A speed controller sits upright in a closed plastic motor mount and gives off about 8 W at rated load. Carry that heat down into the aluminium motor base under the mount's floor.

Measure from the motor axis and the floor's top face, with x toward the board. The board's near face is at x 14; a soft pad of 21 x 14.5 mm, 2.5 mm thick when free, goes against it and should be squeezed to 2 mm. The floor is 2 mm thick and has an opening from x 4.4 to 12.2 and y -5.7 to 5.7. Below it lies the motor base, with M3 threads at x 8.84, y ±8.84; the same screws hold the motor. Supply wires leave the board 20 mm above the floor, so stay below them. The mount's side walls stand at y ±12.1 at the floor and lean slightly outward above it. The part goes in after the board.

Quantity: 800 a year.

Heat wants a short, thick path with few joints, so this is one solid piece of 6061 standing on the motor base. It is cut by laser as a T-like profile from 6.35 mm plate. Then the foot is milled flat, because the heat has to cross that joint, and two 3.2 mm holes are drilled down its height.

The foot is 11 mm wide and 2 mm high, and reaches through the floor. Above it the body widens to 23.8 mm, which covers the pad and makes room for the screws with about 1.5 mm of metal around them. It is 17 mm high and stays under the wires.

The face stands at x 12 and squeezes the pad to 2 mm. The pad alone then has 0.002 / (5 × 0.000305) = 1.3 K/W at 5 W/mK. With the joints I expect about 4.5 K/W, or 36 K at 8 W, still to be tested. The surface is left bare.

The bare foot does not surely reach the motor base: it is only as high as the floor is thick, and the screws press the shoulders onto the floor. The foot's inner edge also hangs 1.15 mm over the motor's bearing bore, so only 64 mm² of it faces metal. A floor moulded 0.1 mm too thick leaves air there with 0.0001 / (0.026 × 0.000064) = 60 K/W, and the 4.5 K/W would be missed. So a thin film of thermal paste, 3 W/mK or better, goes under the foot at assembly. The foot comes down short of its place and slides toward the board against the pad, so a strip of 2.5 mm along its inner edge stays free of paste, and none is scraped into the motor's bearing bore. The other 42 mm² bridge such a gap at 0.0001 / (3 × 0.000042) = 0.8 K/W. With the pad's 1.3 K/W that leaves 2.4 K/W for the metal and the other joints.

The model, in OpenSCAD:

```openscad
// Heat bridge.

$fn = 96;
eps = 0.01;

WALL = 2;
MOTOR_SCREW_R = 12.5;  // four M3 on a 25 circle
BRIDGE_T = 6.35;
BRIDGE_FACE_X = 12;
BRIDGE_HALF_W = 11.9;
BRIDGE_H = 17;
BRIDGE_FOOT_HALF_W = 5.5;  // thermal paste joins the foot to the motor base
BRIDGE_SCREW_D = 3.2;

module bridge_section() {
    polygon([
        [BRIDGE_FOOT_HALF_W, -WALL],
        [BRIDGE_FOOT_HALF_W, 0],
        [BRIDGE_HALF_W, 0],
        [BRIDGE_HALF_W, BRIDGE_H],
        [-BRIDGE_HALF_W, BRIDGE_H],
        [-BRIDGE_HALF_W, 0],
        [-BRIDGE_FOOT_HALF_W, 0],
        [-BRIDGE_FOOT_HALF_W, -WALL]
    ]);
}

module bridge_holes() {
    for (angle = [-45, 45])
        translate([MOTOR_SCREW_R * cos(angle), MOTOR_SCREW_R * sin(angle), -eps])
            cylinder(d = BRIDGE_SCREW_D, h = BRIDGE_H + 2 * eps);
}

module bridge() {
    difference() {
        translate([BRIDGE_FACE_X - BRIDGE_T, 0, 0])
            rotate([90, 0, 90])
                linear_extrude(BRIDGE_T)
                    bridge_section();
        bridge_holes();
    }
}

bridge();
```
